This frame holds two rubber blades and gathers the water between them for suction. Datum: the suction port's axis, y rearward, z from the floor.

- Blades, 52 mm high, stand on the floor. The front one bears on an arc of radius 1,244 mm, 19 mm ahead of the port; the rear one on radius 600 mm, 17 mm behind it. Both bow rearward and meet beyond x ±270.
- Clamping bands use M4 screws at z 38: front x ±100 and ±190, rear x ±60 and ±155.
- A 32 mm hose cuff pushes on from above.
- The carrier plate seats at z 59, with M6 knobs at x ±70, y 0.
- Wall rollers turn on M6 shoulder screws at x ±268, y -30; their seats are at z 66.
- Support wheels have M6 stems at x ±236, y 3; their forks end at z 37.
- Dirty water, detergent and knocks against walls. 2,000 a year.

Channel, hose port and six threaded seats must keep their places on one stiff body, so it is die-cast in A380, then drilled, tapped and powder-coated.

The channel is open below, with walls of about 2.3 to 3.5 mm and a 3 mm roof. The walls end at z 20, so the rubber below can flex. Behind each M4 screw a rib gives the thread depth.

Cross ribs at x ±50, ±130 and ±210 reach down to z 21 and keep the air near the floor. Two more, at x ±15, go down to z 10. They form a narrow duct that lifts the water into the port, whose bore is 25 mm at the top. The spigot outside tapers from 32.5 to 31.5 mm, so the cuff tightens as it is pushed on.

At each end the roof runs on as a wing over the blade and carries the bosses for wall roller and support wheel.

CAD program (FreeCAD, mm):

```python
"""Squeegee frame. The suction port's axis lies at x = 0, y = 315; the floor is z = 0."""

import math
import FreeCAD as App
import Part
from FreeCAD import Vector

SIDES = (1, -1)
T3 = 3
FRONT_ARC, REAR_ARC, SQUEEGEE_X, SQUEEGEE_Z = (296, 1244), (332, 600), 238, (20, 55)  # y at the middle, radius; end of the channel
BLADE_X = 274
BLADE_T, BLADE_H, BAND_T = 3, 52, 1.5
GUIDE = (268, 285)
GUIDE_Z = (67, 88)
FRONT_BAND_SCREWS, REAR_BAND_SCREWS, WING_X, BAND_SCREW_Z = (-190, -100, 100, 190), (-60, 60), 155, 38
PORT_Y = 315
PORT_D = 25
KNOB_X = 70
CARRIER_Z = 59
RUNNER = (236, 318)
RUNNER_BOSS = (44, 66)
DUCT_X, DUCT_Z, RIB_X = 15, 10, (50, 130, 210)  # ribs keep the air near the floor, and a duct lifts the water from there
HOSE_D = 32
UP = Vector(0, 0, 1)


def seats(x, y, z):
    """Upright seats, each a point and a direction, on both sides."""
    return [(Vector(side * x, y, z), UP) for side in SIDES]


def on_arc(arc, x, out, z, outward):
    """A seat on a squeegee arc, a distance behind it."""
    y, radius = arc
    way = Vector(x / radius, math.sqrt(1 - (x / radius) ** 2), 0)
    return Vector(0, y - radius, z) + way * (radius + out), way * outward


FRONT_BLADE_SCREWS = [on_arc(FRONT_ARC, x, -BLADE_T - BAND_T, BAND_SCREW_Z, -1) for x in FRONT_BAND_SCREWS]
REAR_BLADE_SCREWS = [on_arc(REAR_ARC, x, BLADE_T + BAND_T, BAND_SCREW_Z, 1) for x in REAR_BAND_SCREWS]
WING_SCREWS = [on_arc(REAR_ARC, side * WING_X, BLADE_T + BAND_T, BAND_SCREW_Z, 1) for side in SIDES]
KNOBS = seats(KNOB_X, PORT_Y, CARRIER_Z + T3)
GUIDE_SCREWS = seats(*GUIDE, GUIDE_Z[0] - 1 + 12)


def rod(diameter, start, end, end_diameter=None):
    """A cylinder, or a cone, between two points."""
    start = Vector(*start)
    way = Vector(*end) - start
    if end_diameter is None:
        return Part.makeCylinder(diameter / 2, way.Length, start, way)
    return Part.makeCone(diameter / 2, end_diameter / 2, way.Length, start, way)


def bores(places, diameter, depth=12, start=-0.5):
    """Holes under screw heads. A hole of a thread's own diameter is tapped."""
    return [rod(diameter, point - way * start, point - way * depth) for point, way in places]


def oblong(width, height, radius, at, z):
    """The outline of a rectangle with round corners."""
    arcs = []
    for i, (sx, sy) in enumerate(((1, 1), (-1, 1), (-1, -1), (1, -1))):
        center = Vector(at[0] + sx * (width / 2 - radius), at[1] + sy * (height / 2 - radius), z)
        angles = [math.radians(90 * i + turn) for turn in (0, 45, 90)]
        arcs.append(Part.Arc(*[center + Vector(radius * math.cos(a), radius * math.sin(a), 0) for a in angles]))
    edges = []
    for arc, following in zip(arcs, arcs[1:] + arcs[:1]):
        edges += [arc.toShape(), Part.makeLine(arc.EndPoint, following.StartPoint)]
    return Part.Wire(edges)


def drafted(size, radius, start, end, draft=1.5, at=(0, 0)):
    """A rounded upright block, that narrows from start to end."""
    less = abs(end - start) * math.tan(math.radians(draft))
    ends = [oblong(size[0] - 2 * k, size[1] - 2 * k, radius - k, at, z) for z, k in ((start, 0), (end, less))]
    return Part.makeLoft(ends, True, True)


def other_side(part):
    return part.mirror(Vector(0, 0, 0), Vector(1, 0, 0))


def arc_points(arc, out, half):
    """Ends and middle of a squeegee arc that lies a distance behind the given one."""
    y, radius = arc
    return [(x, y - radius + math.sqrt((radius + out) ** 2 - x * x)) for x in (-half, 0, half)]


def squeegee_plan(inset, z):
    front = [Vector(x, y, z) for x, y in arc_points(FRONT_ARC, inset, SQUEEGEE_X - inset)]
    rear = [Vector(x, y, z) for x, y in arc_points(REAR_ARC, -inset, SQUEEGEE_X - inset)[::-1]]
    return Part.Wire([Part.Arc(*front).toShape(), Part.makeLine(front[2], rear[0]), Part.Arc(*rear).toShape(), Part.makeLine(rear[2], front[0])])


BLADE_SCREWS = FRONT_BLADE_SCREWS + REAR_BLADE_SCREWS + WING_SCREWS
PORT_TOP = 82
RUNNER_SEATS = seats(*RUNNER, RUNNER_BOSS[1])


def squeegee_wing():
    """The roof runs on over the blades' ends, and flares back to carry the guide roller and the wheel."""
    x, y = RUNNER
    front = lambda x: arc_points(FRONT_ARC, 0, x)[2]
    rear = lambda x: arc_points(REAR_ARC, -2, x)[2]
    points = [front(SQUEEGEE_X - 16), front(BLADE_X + 3), (GUIDE[0] + 9, GUIDE[1] + 3), (x + 6, y + 9), (x - 8, y + 9), (x - 14, y - 19), rear(SQUEEGEE_X - 34)]
    outline = Part.makePolygon([Vector(px, py, BLADE_H) for px, py in points + points[:1]])
    wing = Part.Face(outline).extrude(Vector(0, 0, SQUEEGEE_Z[1] - BLADE_H))
    return wing.makeFillet(3, [e for e in wing.Edges if e.BoundBox.ZLength > 1])


def squeegee_casting():
    low, high = SQUEEGEE_Z
    frame = Part.makeLoft([squeegee_plan(inset, z) for z, inset in ((low, 0.3), (BLADE_H, -0.3), (high, -0.1))], True, True)
    frame = frame.cut(Part.makeLoft([squeegee_plan(2.6, low), squeegee_plan(3.2, BLADE_H)], True, True))
    ceiling = [f for f in frame.Faces if f.BoundBox.ZLength < 0.01 and abs(f.CenterOfMass.z - BLADE_H) < 0.01][0]
    frame = frame.makeFillet(1, ceiling.Edges)
    wing = squeegee_wing()
    parts = [wing, other_side(wing)]
    for point, way in BLADE_SCREWS:  # a rib behind each band screw
        x, y, _ = point - way * (BLADE_T + BAND_T + 4.6)
        parts.append(rod(6.6, (x, y, low + 10), (x, y, high - 2), 7.4))
    for x in (side * x for x in (DUCT_X, *RIB_X) for side in SIDES):
        front, rear = (arc_points(arc, 0, x)[0][1] for arc in (FRONT_ARC, REAR_ARC))
        parts.append(drafted((3, rear - front - 2), 1, high - 2, DUCT_Z if abs(x) == DUCT_X else low + 1, 0.8, (x, (front + rear) / 2)))
    for side in SIDES:
        parts += [rod(13, (side * KNOB_X, PORT_Y, high - 1), (side * KNOB_X, PORT_Y, CARRIER_Z), 12.8), rod(11, (side * KNOB_X, PORT_Y, high - 12), (side * KNOB_X, PORT_Y, high - 1), 11.4)]
        parts.append(rod(13, (side * GUIDE[0], GUIDE[1], high - 1), (side * GUIDE[0], GUIDE[1], GUIDE_Z[0] - 1), 12.6))
        parts += [rod(13, (side * RUNNER[0], RUNNER[1], high - 1), (side * RUNNER[0], RUNNER[1], z), 12.6) for z in RUNNER_BOSS]
    parts.append(rod(HOSE_D + 0.5, (0, PORT_Y, high - 1), (0, PORT_Y, PORT_TOP), HOSE_D - 0.5))  # taper spigot for the cuff of a suction hose 32
    frame = frame.multiFuse(parts).removeSplitter()
    return frame.cut(rod(PORT_D + 1, (0, PORT_Y, high - 4), (0, PORT_Y, PORT_TOP), PORT_D))


frame = squeegee_casting()
frame = frame.cut([*bores(BLADE_SCREWS, 4, 14), *bores(KNOBS + GUIDE_SCREWS + RUNNER_SEATS, 6, 30)])

result = frame.removeSplitter()
Part.show(result)
```
